The controls of a battery cart need a housing that stands upright behind a doorway in its rear skirt, and 40 are wanted a year. Sizes are from the centre of its back. Four rubber mounts with M8 studs stand at 1,010 x 220 mm, and a 1,044 x 292 x 9.5 mm mounting plate, weighing about 20 kg with its units, is held by M6 screws at 640 x 270. The lid closes 151 mm from the back. The doorway is 1,084 wide and reaches 244 up and 160 down. Fifteen plugs go on from above by hand, and they stand up to 63 mm high: seven have 54 mm rings on 40 mm necks, and eight have 29 mm rings on 25 mm necks. Leads leave the sockets 84 mm above the plate. The hall is dusty.

The housing has to pass through the doorway and leave a hand's room over its plugs. At 1,060 x 300 mm inside, it clears the doorway by 10 mm at each end. Its top lies 92 mm below the doorway's upper edge, so 29 mm remains over the plugs.

It is laser cut from 1.9 mm S235, bent up from one blank and painted. The thick mounting plate stiffens the back, so the sheet can be thin. The depth of 150 mm brings the walls up to the lid.

The fifteen sockets stand in the top wall at a pitch of 70 mm, large and small by turns. That leaves 28 mm between rings for fingers. Two large ones side by side would leave only 16. Their holes are 0.5 mm over the necks, in line with the leads 84 mm above the plate. Apart from the bend reliefs at its corners, the back has only the four mount holes and four plate holes. At each corner the walls stand 0.6 mm apart up to the rim, above a relief about 4 mm wide, and left open these would let the hall's dust in. So once the box is painted, all four corners are closed from inside with a bead of sealant, from the relief to the rim. This is done before the mounting plate goes in, as the plate leaves only 4 mm beside the top and bottom walls, and the bead is kept off the plate's seat.

The model, in CadQuery:

```python
"""Electrical box, drawn lying on its back: the origin is the centre of the back's outer face, y is up when it stands, and z runs toward the lid."""

import cadquery as cq

BOX = (1060, 300, 150)
BOX_T = 1.9
PLATE_T = 9.53
PLATE_SCREWS = (640, 270)
MOUNTS = (1010, 220)
WIRE_H = 84
SHELLS = {"Power": (40, 48, 54, 38), "Signal": (25, 23, 29, 24)}  # threads of neck and coupling; ring; hood
PORTS = {
    "left trunk": "Signal", "left drive motor": "Power", "left drive": "Signal", "right drive motor": "Power", "right drive": "Signal",
    "left steering motor": "Power", "left steering": "Signal", "right steering motor": "Power", "right steering": "Signal",
    "front battery": "Power", "side stop": "Signal", "rear battery": "Power", "lamps": "Signal", "charger": "Power", "right trunk": "Signal",
}
PORT_PITCH = 70
PORT_Z = BOX_T + PLATE_T + WIRE_H
PORT_PLAY = 0.5
METRIC = {
    3: (0.5, 3.4, 5.5, 2, 5.5, 2.5), 4: (0.7, 4.5, 7, 2.8, 7, 3), 5: (0.8, 5.5, 8, 3.5, 8.5, 4), 6: (1, 6.6, 10, 4, 10, 5),
    8: (1.25, 9, 13, 5.3, 13, 6), 10: (1.5, 11, 16, 6.4, 16, 8), 12: (1.75, 13.5, 18, 7.5, 18, 10),
    16: (2, 17.5, 24, 10, 24, 14), 20: (2.5, 22, 30, 12.5, 30, 17), 24: (3, 25, 36, 15, 36, 19),
}
SIDES = (1, -1)  # the two opposite walls of a pair


def grid_of(pitch, centre=(0, 0), counts=None):
    """Points at a pitch about a centre: two each way, or one where the pitch is 0."""
    nx, ny = counts or [2 if p else 1 for p in pitch]
    return [(centre[0] + (i - (nx - 1) / 2) * pitch[0], centre[1] + (j - (ny - 1) / 2) * pitch[1]) for i in range(nx) for j in range(ny)]


MOUNT_HOLES = grid_of(MOUNTS)
PLATE_HOLES = grid_of(PLATE_SCREWS)
PORT_XS = {name: PORT_PITCH * (k - (len(PORTS) - 1) / 2) for k, name in enumerate(PORTS)}
PORT_HOLES = [(PORT_XS[name], SHELLS[shell][0] + PORT_PLAY) for name, shell in PORTS.items()]  # place along the top, and diameter


def clearance_holes(points, m):
    """Cutters for clearance holes along z, through the back."""
    return cq.Workplane("XY").pushPoints(points).circle(METRIC[m][1] / 2).extrude(BOX_T)


def pan_arms(size, t):
    """Half widths of a pan's bends (along x, along y): they end in reliefs short of the corners."""
    return size[0] / 2 - 2 * t, size[1] / 2 - 2 * t


PAN_GAP = 0.4  # each wall stops this far short of the next one's inner face, which leaves 0.57 between their edges


def channel(plane, half, other, arm, depth, t):
    """The back with one pair of opposite walls bent up from it."""
    bent = (
        cq.Workplane(plane)
        .moveTo(half + t, depth)
        .lineTo(half + t, 2 * t)
        .tangentArcPoint((half - t, 0), relative=False)
        .lineTo(-half + t, 0)
        .tangentArcPoint((-half - t, 2 * t), relative=False)
        .lineTo(-half - t, depth)
        .lineTo(-half, depth)
        .lineTo(-half, 2 * t)
        .tangentArcPoint((-half + t, t), relative=False)
        .lineTo(half - t, t)
        .tangentArcPoint((half, 2 * t), relative=False)
        .lineTo(half, depth)
        .close()
        .extrude(arm, both=True)
    )
    # above the bend each wall runs on into the corners
    walls = (
        cq.Workplane(plane)
        .pushPoints([(s * (half + t / 2), (2.5 * t + depth) / 2) for s in SIDES])
        .rect(t, depth - 2.5 * t)
        .extrude(other - PAN_GAP, both=True)
    )
    return bent.union(walls)


def pan(size, t):
    """Four walls bent up from one blank, inner radius t; size is inner length, inner width and depth."""
    length, width, depth = size
    arms = pan_arms(size, t)
    long_walls = channel("YZ", width / 2, length / 2, arms[0], depth, t)
    short_walls = channel("XZ", length / 2, width / 2, arms[1], depth, t)
    return long_walls.union(short_walls)


box = pan(BOX, BOX_T)  # after painting, its corners are closed from inside with sealant, which is not drawn
box = box.cut(clearance_holes(MOUNT_HOLES, 8))
box = box.cut(clearance_holes(PLATE_HOLES, 6))
for x, d in PORT_HOLES:
    box = box.cut(cq.Workplane("XZ", origin=(x, BOX[1] / 2, PORT_Z)).circle(d / 2).extrude(-BOX_T))

result = box
```
